Please draw the steering arm for a model-car servo. It turns the shaft's torque into a push on the steering link. Datum: the shaft's end face, on the axis, z up.

The shaft has a 25-tooth spline, 5.8 mm over the tips and 5.2 at the roots, from z = 0 down to -3.7. An M3 x 6 screw in its end has a head 5.8 across and 1.8 high, and needs about 5 mm of thread in the shaft. A fixed collar, 10.8 mm across, ends at z = -3.9. Keep below z = 6.

A ball stud screws in from below at 21.5 mm radius: M2.5, shank 5.3 long with the first 0.9 unthreaded, and a 5.2 mm flange that seats at z = -1.3. Its ball takes 28 N sideways at stall, at z = -5.5. Add a plain 2.5 mm hole at 18.5 mm radius. Expect grit and knocks. Quantity: 100,000 a year.

The spline decides the material. At stall 0.6 N m over a 2.75 mm mean radius is 218 N, spread over 25 flanks of 0.3 x 3.1 mm, or about 9 MPa. Glass-filled nylon bears that, and moulds the socket's fine teeth in one shot.

The socket is 3.5 mm deep, and the screw clamps a 1 mm web onto the shaft's end. That leaves 5 mm of screw in the steel and 0.4 mm between hub and collar. The head sits in a recess.

The arm tapers from 10.2 to 7.7 mm wide, and its underside rises toward the tip as the bending moment falls. Four windows leave rims and ribs of about 1.7 mm, so the walls cool evenly. Beside the hub, 28 N x 15.5 mm bends the section as a whole to about 8 MPa; local bending of the rims between the windows comes on top.

A boss at the tip seats the stud's flange and gives it 4 mm of thread, drilled and tapped after moulding. The plain hole is moulded with draft, 2.45 mm narrowing to 2.35, so a 2.5 mm pin needs it drilled out.

The part in CadQuery (millimetres):

```python
"""Horn. Heights count from the underside of its hub, which lies 3.5 below the shaft's end face (z = -3.5 in the brief)."""

from math import acos, cos, pi, radians, sin, tan
import cadquery as cq

DRAFT = 0.6
SPLINE_TEETH, SPLINE_D, SPLINE_ROOT, SPLINE_LAND = 25, 5.8, 5.2, 0.16  # the 25T servo spline
SPLINE_L = 3.5
SPLINE_PLAY = 0.02
HORN_H, HORN_HUB_D, HORN_TIP_D, HORN_EDGE_R = 7.1, 10.2, 7.7, 0.7
REACH, SPARE_REACH, SPARE_D, SPARE_BOSS_D = 21.5, 18.5, 2.5, 6.4
ARM_ROOT_Z, ARM_TIP_Z, TIP_BOSS_Z = 1.5, 4.0, 2.2
HORN_RIM, HORN_RIB, CROSS_RIB_X, WINDOW_END = 1.7, 1.7, 10.9, 15.4
HORN_BORE, HORN_WEB, HORN_HOLE, HORN_PARTING, HORN_STEP = 6.4, 1.0, 3.2, 6.1, 0.08
STUD_THREAD = 2.5
STUD_RUN_OUT = 0.9


def level(z, x=0):
    return cq.Workplane("XY", origin=(x, 0, z))


def lean(height, angle=DRAFT):
    """What a drafted wall gains over its height."""
    return height * tan(radians(angle))


def cone(bottom_r, top_r, height, x=0, z=0):
    return cq.Solid.makeCone(bottom_r, top_r, height, cq.Vector(x, 0, z), cq.Vector(0, 0, 1))


def spline_outline(play=0.0):
    """The 25 straight-flanked teeth between output shaft and horn."""
    tip_r, root_r, pitch = (SPLINE_D + play) / 2, (SPLINE_ROOT + play) / 2, 2 * pi / SPLINE_TEETH
    tip, root = SPLINE_LAND / SPLINE_D, pitch / 2 - SPLINE_LAND / SPLINE_ROOT
    corners = [(root_r, -root), (tip_r, -tip), (tip_r, tip), (root_r, root)]
    return [(r * cos(k * pitch + a), r * sin(k * pitch + a)) for k in range(SPLINE_TEETH) for r, a in corners]


def horn_outline(inset=0.0):
    """Hub and tip, joined by their tangents."""
    hub_r, tip_r = HORN_HUB_D / 2 - inset, HORN_TIP_D / 2 - inset
    angle = acos((hub_r - tip_r) / REACH)
    hub_x, hub_y = hub_r * cos(angle), hub_r * sin(angle)
    tip_x, tip_y = REACH + tip_r * cos(angle), tip_r * sin(angle)
    return (
        cq.Sketch()
        .arc((hub_x, hub_y), (-hub_r, 0), (hub_x, -hub_y))
        .segment((hub_x, -hub_y), (tip_x, -tip_y))
        .arc((tip_x, -tip_y), (REACH + tip_r, 0), (tip_x, tip_y))
        .segment((tip_x, tip_y), (hub_x, hub_y))
        .assemble()
    )


tapped = True

hub_r = HORN_HUB_D / 2 - HORN_STEP
horn = (
    level(HORN_PARTING)
    .placeSketch(horn_outline())
    .extrude(HORN_H - HORN_PARTING)
    .faces(">Z")
    .edges()
    .fillet(HORN_EDGE_R)
)
# a fine step runs round the parting line
horn = horn.union(level(HORN_PARTING).placeSketch(horn_outline(HORN_STEP)).extrude(-HORN_PARTING, taper=1))

# the arm's underside rises between the hub and the tip's bosses
underside = (
    cq.Workplane("XZ")
    .polyline([(0, 0), (2 * REACH, 0), (2 * REACH, ARM_TIP_Z), (REACH, ARM_TIP_Z), (0, ARM_ROOT_Z)])
    .close()
    .extrude(HORN_HUB_D, both=True)
    .cut(cone(hub_r - lean(HORN_PARTING, 1), hub_r, HORN_PARTING))
)
for x, d in (REACH, HORN_TIP_D - 0.45), (SPARE_REACH, SPARE_BOSS_D):
    underside = underside.cut(cone(d / 2, d / 2 + lean(2, 1), 2, x, TIP_BOSS_Z))
horn = horn.cut(underside)

# four windows between rim and ribs
windows = (
    horn_outline(HORN_RIM)
    .rect(2 * WINDOW_END, HORN_HUB_D, mode="i")
    .circle(HORN_HUB_D / 2, mode="s")
    .rect(2 * REACH, HORN_RIB, mode="s")
    .push([(CROSS_RIB_X, 0)])
    .rect(HORN_RIB, HORN_HUB_D, mode="s")
    .reset()
)
horn = horn.cut(level(0).placeSketch(windows).extrude(HORN_H + 1, taper=DRAFT))

horn = (
    horn.cut(level(0).polyline(spline_outline(SPLINE_PLAY)).close().extrude(SPLINE_L))  # 25T socket
    .cut(cone(SPLINE_D / 2 + 0.2, SPLINE_ROOT / 2 - 0.1, 0.5))
    .cut(level(0).circle(HORN_HOLE / 2).extrude(HORN_H))
    .cut(level(HORN_H).circle(HORN_BORE / 2).extrude(-(HORN_H - SPLINE_L - HORN_WEB)))
    .cut(cone(SPARE_D / 2, SPARE_D / 2 - lean(HORN_H), HORN_H, SPARE_REACH))
    .cut(level(TIP_BOSS_Z, REACH).circle(STUD_THREAD / 2 + 0.03).extrude(STUD_RUN_OUT))
)
if tapped:
    horn = horn.cut(level(TIP_BOSS_Z, REACH).circle(STUD_THREAD / 2).extrude(HORN_H))

result = horn
```
